This heat sink carries a 1.5 kW pump drive on its wall and cools it. Origin: centre of the electronics face, x right, y up. Wall screws: M4 at x ±99, y −63.5, 3 and 69.5. Threads in the face: M4 at (±64, ±75.5) for the housing, (−24, −41) for the rectifier, (80, −3) for earth; M3 at (8, −7.7), (8, 31.7), (−16, 16), (−80, ±32), (−56, 0), (40, −10.5) and (32, ±59). The housing's rim leaves 184 x 161 mm round the face, and its gasket needs the face out to x ±91. A bought fan, 40 x 40 x 20 mm (23.6 with guard and screws), has M3 holes on a 32 mm square and needs a 10 mm lead hole at (0, 49.5). Losses: 60 W in 40 °C air; limit 85 °C. A cable pull can put 125 N on one wall screw. 20,000 a year.

Fins, base and wall flanges share one constant section, so I extrude it in 6063-T6, saw it to 160 mm and machine the rest.

The face threads all lie at multiples of 8 mm in x. Fins at 8 mm pitch therefore put metal behind every blind hole, and an 8 mm base is enough. The 21 fins are 32.5 mm high and taper from 2.2 to 1.3 mm, with round roots.

The fan stands in a notch 45 mm wide and 23.5 mm deep. Height adds up as 1.5 mm of metal, 0.3 mm gap, 40 mm fan and 1.2 mm to the wall: 43 mm. Two threads in the base's edge hold the fan. A pocket beside it thins the base to 1.5 mm for the lead hole.

The flanges are 2.2 mm thick. With 125 N at 8 mm from the leg, over a 20 mm strip, stress is 125 × 8 / 16.1 = 62 MPa, well below yield at about 170 MPa.

CAD program (build123d, mm):

```python
"""Heat sink."""

from build123d import *

SINK_W, SINK_L, SINK_H = 182, 160, 43
BASE = 8
LEG, FLANGE_SPAN, FLANGE_T = 3, 211, 2.2
FINS, FIN_PITCH, FIN_H, FIN_ROOT, FIN_TIP, ROOT_R = 21, 8, 32.5, 2.2, 1.3, 2.8
MOUNT_D, MOUNT_X, MOUNT_Y, MOUNT_RISE = 5, 198, 133, 3  # for M4 wall screws
MOUNTS = [(i * MOUNT_X / 2, MOUNT_RISE + j * MOUNT_Y / 2) for i in (-1, 1) for j in (-i, 0, i)]
NOTCH_W, NOTCH_DEEP, NOTCH_R = 45, 23.5, 5.5
NOTCH_WALL, POCKET_W, POCKET_H, POCKET_DEEP = 1.5, 24, 17, 14  # room under the fan for its lead and grommet
LEAD_D = 10
TAP_DEEP, FAN_TAP_DEEP = 6.8, 9.6  # blind threads, each over a fin
THREAD_PITCH = {3: 0.5, 4: 0.7}
FAN = 40
FAN_PITCH = 32
FAN_OFF_WALL = 1.2
FAN_Y, FAN_Z = SINK_L / 2 - NOTCH_DEEP, FAN / 2 + FAN_OFF_WALL - SINK_H
LEAD = (0, FAN_Y - POCKET_DEEP / 2)
FAN_SCREWS = [(i * FAN_PITCH / 2, FAN_PITCH / 2) for i in (-1, 1)]
SCREW_Y = 75.5
HOUSING_SCREWS = [(i * 8 * FIN_PITCH, j * SCREW_Y) for i in (-1, 1) for j in (-i, i)]
SPACERS = [(fin * FIN_PITCH, y) for fin, y in ((-7, 0), (-10, -32), (-10, 32), (4, 59), (5, -10.5), (4, -59))]
EARTH = (10 * FIN_PITCH, -3)
MODULE = (FIN_PITCH, 12)
MODULE_PITCH = 39.4
MODULE_SCREWS = [(MODULE[0], MODULE[1] + i * MODULE_PITCH / 2) for i in (-1, 1)]
BRIDGE = (-3 * FIN_PITCH, -41)
THERMISTOR = (-2 * FIN_PITCH, 16)  # on the sink, beside the module
FAN_SEAT = Plane((0, FAN_Y, FAN_Z), (-1, 0, 0), (0, 1, 0)).location


def tapped(d, depth):
    """A blind thread with its tap drill's run-out, as the sizes of a counterbore."""
    return (d - THREAD_PITCH[d]) / 2, d / 2, depth, depth + 1.55 * THREAD_PITCH[d]


def sink_profile(skim=0):
    """The extruded section; skim is the stock on its face."""
    inner, tip = SINK_W / 2 - LEG, -BASE - FIN_H
    with BuildSketch() as profile:
        Polygon((0, skim), (0, -BASE), (inner, -BASE), (inner, -SINK_H), (FLANGE_SPAN / 2, -SINK_H),
                (FLANGE_SPAN / 2, FLANGE_T - SINK_H), (SINK_W / 2, FLANGE_T - SINK_H), (SINK_W / 2, skim), align=None)
        mirror(about=Plane.YZ)
        with GridLocations(FIN_PITCH, 0, FINS, 1):
            Polygon((-FIN_ROOT / 2, -BASE), (-FIN_TIP / 2, tip), (FIN_TIP / 2, tip), (FIN_ROOT / 2, -BASE), align=None)
        fillet(profile.vertices().group_by(Axis.Y)[-2], ROOT_R)
        fillet(profile.vertices().group_by(Axis.Y)[0].sort_by(Axis.X)[1:3], 1)
        fillet([v for v in profile.vertices() if abs(v.Y - tip) < 0.01 or v.Y < tip and abs(v.X) > SINK_W / 2 - 0.01], 0.4)
    return profile.sketch


with BuildPart() as sink:
    with BuildSketch(Plane.XZ):
        add(sink_profile())
    extrude(amount=SINK_L / 2, both=True)
    with BuildSketch(Plane.XZ.offset(-FAN_Y)):
        with Locations((0, -NOTCH_WALL - SINK_H)):
            RectangleRounded(NOTCH_W, 2 * SINK_H, NOTCH_R)
    extrude(amount=-NOTCH_DEEP, mode=Mode.SUBTRACT)
    with BuildSketch(Plane.XZ.offset(-FAN_Y)):
        with Locations((0, -NOTCH_WALL - POCKET_H / 2)):
            RectangleRounded(POCKET_W, POCKET_H, NOTCH_R)
    extrude(amount=POCKET_DEEP, mode=Mode.SUBTRACT)
    with Locations(FAN_SEAT), Locations(*FAN_SCREWS):
        CounterBoreHole(*tapped(3, FAN_TAP_DEEP))
    with Locations(*SPACERS, *MODULE_SCREWS, THERMISTOR):
        CounterBoreHole(*tapped(3, TAP_DEEP))
    with Locations(*HOUSING_SCREWS, BRIDGE, EARTH):
        CounterBoreHole(*tapped(4, TAP_DEEP))
    with Locations(LEAD):
        Hole(LEAD_D / 2, BASE)
    with Locations(*MOUNTS):
        Hole(MOUNT_D / 2)

result = sink.part
```
